- Holds two nested recoil springs of a track tensioner compressed, as a pack that can be handled safely.
- Workshops have spanners but no press. This part must also close the springs and release them.
- Springs: 70 kN together as fitted, up to 4% more by tolerance. The inner one has to be closed by 52 mm, the outer by 48.
- Front seat: a block 62 mm long with a 35.3 mm bore. It must slide 25 mm along this part, away from its front stop.
- Rear anchor: a round guide of 46 mm, its face 87 mm behind the block's front face as fitted. It is tapped M24, 85 mm deep.
- In front of the block is a round room of 62.2 mm. It is 45 mm deep and shrinks by 25 as the springs give.
- Yearly need: 300.

With no press to hand, the part that holds the springs has to close them as well. A long shoulder bolt does both.

Its M24 end has 75 mm of thread. When both springs are still free, 52 mm short of closed, about 26 mm of full thread is already engaged, so a spanner can take over from there. The same thread lets the springs out again.

The 35 mm shank is 87 mm long. Its shoulder seats on the guide and sets the caged length, and the 62 mm block keeps its 25 mm of slide.

The thread starts behind a rounded relief of 20 mm, the weakest section. There 70 kN gives 223 MPa, which calls for quenched and tempered 42CrMo4. I turn it from hexagon bar, so the 50 mm head needs no milling. At 18 mm thick, it leaves 2 mm in its room at full recoil.

CAD program (CadQuery, mm):

```python
"""Spring shaft. A shoulder bolt that cages the springs. Its thread is longer than their preload, so it closes them and lets them out without a press."""

import math
import cadquery as cq

RECOIL = 25
SPIGOT_L = 16
DISC_T = 12
BOSS_L = 14
NOSE_L = 20
HEAD_AF = 50
HEAD_L = 18
SHAFT_D = 35
STUD_D = 24
SHAFT_STUD_L = 80
BLOCK_L = SPIGOT_L + DISC_T + BOSS_L + NOSE_L
SHAFT_L = BLOCK_L + RECOIL

RELIEF_D, RELIEF_L, RELIEF_R = STUD_D - 4, 5, 1.5


def stud(profile, shoulder, tip):
    """An M24 stud with its rounded relief, from the shoulder to the tip."""
    r, relief = STUD_D / 2, RELIEF_D / 2
    end = shoulder + RELIEF_L
    return (
        profile
        .lineTo(relief + RELIEF_R, shoulder)
        .tangentArcPoint((-RELIEF_R, RELIEF_R))
        .lineTo(relief, end - RELIEF_R)
        .tangentArcPoint((RELIEF_R, RELIEF_R))
        .lineTo(r, end)
        .lineTo(r, tip - 2)
        .lineTo(r - 2, tip)
    )


def spring_shaft_outside(profile):
    """z = 0 lies under the head."""
    r = SHAFT_D / 2
    profile = (
        profile
        .lineTo(r + 0.8, 0)
        .tangentArcPoint((-0.8, 0.8))
        .lineTo(r, SHAFT_L - 1)
        .lineTo(r - 1, SHAFT_L)
    )
    return stud(profile, SHAFT_L, SHAFT_L + SHAFT_STUD_L)


head = cq.Workplane("XY").polygon(6, HEAD_AF / math.cos(math.pi / 6)).extrude(-HEAD_L)

profile = (
    cq.Workplane("XZ")
    .moveTo(0, -1)
    .lineTo(HEAD_AF / 2 - 2, -1)
    .lineTo(HEAD_AF / 2 - 2, 0)
)
shaft = (
    spring_shaft_outside(profile)
    .lineTo(0, SHAFT_L + SHAFT_STUD_L)
    .close()
    .revolve(360, (0, 0, 0), (0, 1, 0))
)

result = head.union(shaft)
```
